In a helium compressor, an upright vessel filters oil mist from the gas. This part closes its top and carries its connections. Datum: vessel axis and the filter's upper seat (z 0). Angles run anticlockwise from above.
- Shell: pipe 114.3 × 3.6, ending at z −12, bevelled 45° with a 0.8 mm root face.
- Filter: sleeve 64.2 outside, bore 40, flow outward. It hangs on a central M6 rod that enters 9 mm.
- Inlet stub: spigot 12 × 4, horizontal at 90°, z 11, feeding the filter's bore.
- Clean-side stubs on z 22, radius 38: spigots of 12 at 0° and 270°, of 6 at 45° and 180°.
- A 6 mm drain tube passes through at 315°, radius 38.
- Relief valve and pressure switch: G1/4 × 12, upright at 225° and 135°, radius 20, connected ahead of the filter.
- Helium and polyglycol oil, 20 bar; test 35 bar.
- 300 a year.

The head has to join one dirty inlet, the clean outlets and two safety devices to the right sides of the filter. I turn it from P355 and weld it on, because bolts would have to hold 3.5 MPa × 9,009 mm² = 31.5 kN.

The drillings set the 22 mm thickness. The inlet's 12.1 mm socket lies at mid-height and leaves 5 mm above it. From there a 9 mm hole runs inward and meets a 10 mm hole down into the filter's bore.

The G1/4 ports stand at radius 20, right over the filter's inner edge. Their 8 mm feeds are therefore set in to radius 15, so they open wholly inside the bore and a clogged filter cannot cut them off. The clean ports at radius 38 open outside the sleeve.

A 64.7 mm recess, 3 mm deep, centres the sleeve. The skirt carries the weld 12 mm below the seat, away from the thick plate, and its 106.6 mm lip centres the shell and backs the root.

CAD program (FreeCAD, mm):

```python
"""Separator head. Gas comes in at 90 degrees and goes down into the element."""

import math
import FreeCAD as App
import Part
from FreeCAD import Vector

COARSE, RUN_OUT = {3: 0.5, 4: 0.7, 5: 0.8, 6: 1, 8: 1.25}, 3  # pitches, ISO 261; so many of core hole lie beyond a blind thread
G14 = 13.16
G14_CORE = 11.8
VESSEL_D = 114.3
VESSEL_WALL = 3.6
HEAD_T = 22
VESSEL_BORE = VESSEL_D - 2 * VESSEL_WALL
HEAD_SKIRT, ROOT_FACE = 12, 0.8  # all seams are bevelled at 45 degrees and welded through; a head's skirt makes its seam a butt of like walls
BEVEL = VESSEL_WALL - ROOT_FACE
ROOT_D = VESSEL_BORE + 2 * ROOT_FACE
PORT_R = 38
SOCKET = 10
BRAZE_PLAY = 0.1
SEPARATOR_PORTS = {"bypass": (0, 12), "unloader": (45, 6), "gauge": (180, 6), "outlet": (270, 12)}  # angle, spigot
DRAIN_ANGLE = 315
SAFETY_ANGLES, SAFETY_R, SAFETY_THREAD, SAFETY_FEED, SAFETY_FEED_R = (225, 135), 20, 12, 8, 15  # relief valve and high-pressure switch; they open ahead of the element
ELEMENT_OD = 62
HEAD_SPIGOT = 3
ROD_IN = 9
SLEEVE_ID = ELEMENT_OD + 0.2
SLEEVE_T = 1


def polar(r, angle, about=(0, 0)):
    return about[0] + r * math.cos(math.radians(angle)), about[1] + r * math.sin(math.radians(angle))


def bore(shape, d, z0, z1, places=((0, 0),)):
    """Cut upright cylinders from z0 to z1."""
    for x, y in places:
        shape = shape.cut(Part.makeCylinder(d / 2, abs(z1 - z0), Vector(x, y, min(z0, z1))))
    return shape


def blind_thread(shape, d, mouth, deep, places=((0, 0),)):
    """A tapped hole from z = mouth, downward if deep is negative, and its core hole beyond the thread."""
    pitch = COARSE[d]
    shape = bore(shape, d, mouth, mouth + deep, places)
    return bore(shape, d - pitch, mouth, mouth + deep + math.copysign(RUN_OUT * pitch, deep), places)


HEAD_REGISTER = VESSEL_BORE - 0.5
HEAD_EDGE = 2
ROD_DEEP = ROD_IN + 2
ELEMENT_SEAT = SLEEVE_ID + 2 * SLEEVE_T + 0.5
HEAD_BORE, HEAD_FILLET, HEAD_LIP_Z = 104, 4, -HEAD_SKIRT - 3
HEAD_SEAM = [(HEAD_REGISTER, -HEAD_SKIRT), (ROOT_D, -HEAD_SKIRT), (VESSEL_D, BEVEL - HEAD_SKIRT)]
SEPARATOR_INLET = (90, 12, 12, 10)
SAFETY_PORTS, SAFETY_FEEDS = ([polar(r, angle) for angle in SAFETY_ANGLES] for r in (SAFETY_R, SAFETY_FEED_R))
SAFETY_FLOOR, SAFETY_FEED_TOP = HEAD_T - SAFETY_THREAD - 4, HEAD_T - SAFETY_THREAD - 2


def port_bore(tube):
    return max(tube - 2, 2.5)


def vessel_head(ports):
    """A flat head with a socket over each port. The skirt's lip centres it in the shell and backs the weld's root."""
    outline = [(HEAD_BORE, -HEAD_SPIGOT - HEAD_FILLET), (HEAD_BORE, HEAD_LIP_Z), (HEAD_REGISTER, HEAD_LIP_Z), *HEAD_SEAM,
               (VESSEL_D, HEAD_T - HEAD_EDGE), (VESSEL_D - 2 * HEAD_EDGE, HEAD_T), (0, HEAD_T),
               (0, -HEAD_SPIGOT), (HEAD_BORE - 2 * HEAD_FILLET, -HEAD_SPIGOT)]
    points = [Vector(d / 2, 0, z) for d, z in outline]
    x, z = polar(HEAD_FILLET, 45, (HEAD_BORE / 2 - HEAD_FILLET, -HEAD_SPIGOT - HEAD_FILLET))
    fillet = Part.Arc(points[-1], Vector(x, 0, z), points[0]).toShape()
    section = Part.Face(Part.Wire(Part.makePolygon(points).Edges + [fillet]))
    shape = section.revolve(Vector(0, 0, 0), Vector(0, 0, 1), 360)
    for place, tube in ports:
        shape = bore(shape, tube + BRAZE_PLAY, HEAD_T - SOCKET, HEAD_T, [place])
        shape = bore(shape, port_bore(tube), -HEAD_SPIGOT, HEAD_T, [place])
    return shape


def side_port(shape, angle, tube, reach, down):
    """A socket in the rim, into which the inlet stub is welded, with the drill's point under its floor, and the way from it down to the element."""
    middle = Vector(0, 0, HEAD_T / 2)
    outward = Vector(*polar(1, angle), 0)
    socket = (tube + BRAZE_PLAY) / 2
    floor = VESSEL_D / 2 - SOCKET
    point = 0.6 * socket
    shape = shape.cut(Part.makeCylinder(socket, VESSEL_D - floor, middle + outward * floor, outward))
    shape = shape.cut(Part.makeCone(0, socket, point, middle + outward * (floor - point), outward))
    shape = shape.cut(Part.makeCylinder((down - 1) / 2, VESSEL_D - reach, middle + outward * reach, outward))
    return bore(shape, down, -HEAD_SPIGOT, (HEAD_T + down) / 2, [polar(reach, angle)])


head = vessel_head([(polar(PORT_R, angle), tube) for angle, tube in SEPARATOR_PORTS.values()])
head = bore(head, ELEMENT_SEAT, -HEAD_SPIGOT, 0)
head = side_port(head, *SEPARATOR_INLET)
head = blind_thread(head, 6, 0, ROD_DEEP)  # for the tie rod
head = bore(head, 6 + BRAZE_PLAY, -HEAD_SPIGOT, HEAD_T, [polar(PORT_R, DRAIN_ANGLE)])
head = bore(head, G14, HEAD_T - SAFETY_THREAD, HEAD_T, SAFETY_PORTS)
head = bore(head, G14_CORE, SAFETY_FLOOR, HEAD_T, SAFETY_PORTS)
head = bore(head, SAFETY_FEED, 0, SAFETY_FEED_TOP, SAFETY_FEEDS)
for place in SAFETY_FEEDS:  # the drill's points
    head = head.cut(Part.makeCone(SAFETY_FEED / 2, 0, 0.3 * SAFETY_FEED, Vector(*place, SAFETY_FEED_TOP)))

result = head.removeSplitter()
Part.show(result)
```
